This shaft carries fork and load under a manipulator's forearm and lets them turn by hand. Zero height is the top of the brake disc.

It runs in two taper roller bearings of 45 mm bore, at 164 to 184 and 274 to 294 mm, and hangs on an M45 × 1.5 locknut above them, with a tab washer whose tongue is 6 mm wide and 2.5 mm deep. The lower bearing has to slide on from above. A seal for a 55 mm shaft runs at 153 to 161 mm. The brake disc, 5 mm thick with a 55.4 mm hole, is held by six M5 screws on an 88 mm circle. Under it the drop arm, a 60 mm square tube, is joined on at −15 mm, with a stop dog beside it.

Proof pull is 2 kN; a hard push at the handles bends the shaft with 0.5 kN·m at the lower bearing. Quantity: 60 a year.

Bending at the lower bearing sizes the shaft. With 45 mm outside and a 25 mm bore, the section modulus is 8.1 cm³, so 0.5 kN·m gives 62 MPa. S355 is ample, and it welds well to the drop arm, which a harder steel would not.

I turn it from bar with a 100 mm collar, 10 mm thick, at the foot. The collar takes the disc's six M5 threads, the stop dog on its rim and the square tube's weld underneath. A 55 mm land above it centres the disc and runs in the seal.

The bearing seats are ground to 44.98 mm, so the cones slide on by hand and the nut can set them. Between the seats the shaft is 1 mm thinner, so the lower cone passes easily. The thread runs 16 mm past the upper bearing, with a 4 mm relief groove at its root. A keyway 6.5 mm wide and 3 mm deep takes the washer's tongue.

The model, in OpenSCAD:

```openscad
// Swivel spindle.

$fn = 180;

DISC_T = 5;

seat = 45;
wide = 20;
land = 55;
pitch = 1.5;
tongue = 6;
bore = 25;
low = 164;
high = 294;

CONE_FIT = 0.02;  // the cones slide on ground g6 seats, and over the thread
COLLAR_D = 100;
COLLAR_T = 10;
DISC_PCD = 88;
DISC_SCREWS = 6;
DISC_SCREW_D = 5;
THREAD_OUT = 16;
RELIEF_W = 4;
WAIST = 0.5;
TONGUE_DEPTH = 2.5;
KEY_PLAY = 0.5;
KEY_DEPTH = TONGUE_DEPTH + KEY_PLAY;
COLLAR_CHAMFER = 0.5;
END_CHAMFER = 1.5;

eps = 0.01;

seat_r = (seat - CONE_FIT) / 2;
top = high + THREAD_OUT;
under = -DISC_T - COLLAR_T;

// Relieved between the two seats, so that the lower cone passes.
function spindle_waist(from, to) = [
    [seat_r, from],
    [seat_r - WAIST, from + 4 * WAIST],
    [seat_r - WAIST, to - 4 * WAIST],
    [seat_r, to]
];

module spindle_profile() {
    root = seat / 2 - 0.75 * pitch;
    neck = high - 1;

    polygon(concat(
        [
            [bore / 2, under],
            [COLLAR_D / 2 - COLLAR_CHAMFER, under],
            [COLLAR_D / 2, under + COLLAR_CHAMFER],
            [COLLAR_D / 2, -DISC_T - COLLAR_CHAMFER],
            [COLLAR_D / 2 - COLLAR_CHAMFER, -DISC_T],
            [land / 2, -DISC_T],
            [land / 2, low - 2],
            [land / 2 - 0.8, low],
            [seat_r, low]
        ],
        spindle_waist(low + wide + 2, high - wide - 2),
        [
            [seat_r, neck - RELIEF_W],
            [root, neck - RELIEF_W],
            [root, neck],
            [seat_r, neck],
            [seat_r, top - END_CHAMFER],
            [seat_r - END_CHAMFER, top],
            [bore / 2, top]
        ]
    ));
}

module disc_holes() {
    for (k = [0 : DISC_SCREWS - 1])
        rotate([0, 0, 360 * k / DISC_SCREWS])
            translate([DISC_PCD / 2, 0, under - eps])
                cylinder(d = DISC_SCREW_D, h = COLLAR_T + 2 * eps);
}

// takes the tongue of the DIN 5406 washer
module keyway() {
    translate([seat / 2 - KEY_DEPTH, 0, top])
        rotate([90, 0, 90])
            linear_extrude(KEY_DEPTH + eps)
                hull()
                    for (y = [-THREAD_OUT, THREAD_OUT])
                        translate([0, y])
                            circle(d = tongue + KEY_PLAY);
}

difference() {
    rotate_extrude() spindle_profile();
    disc_holes();
    keyway();
}
```
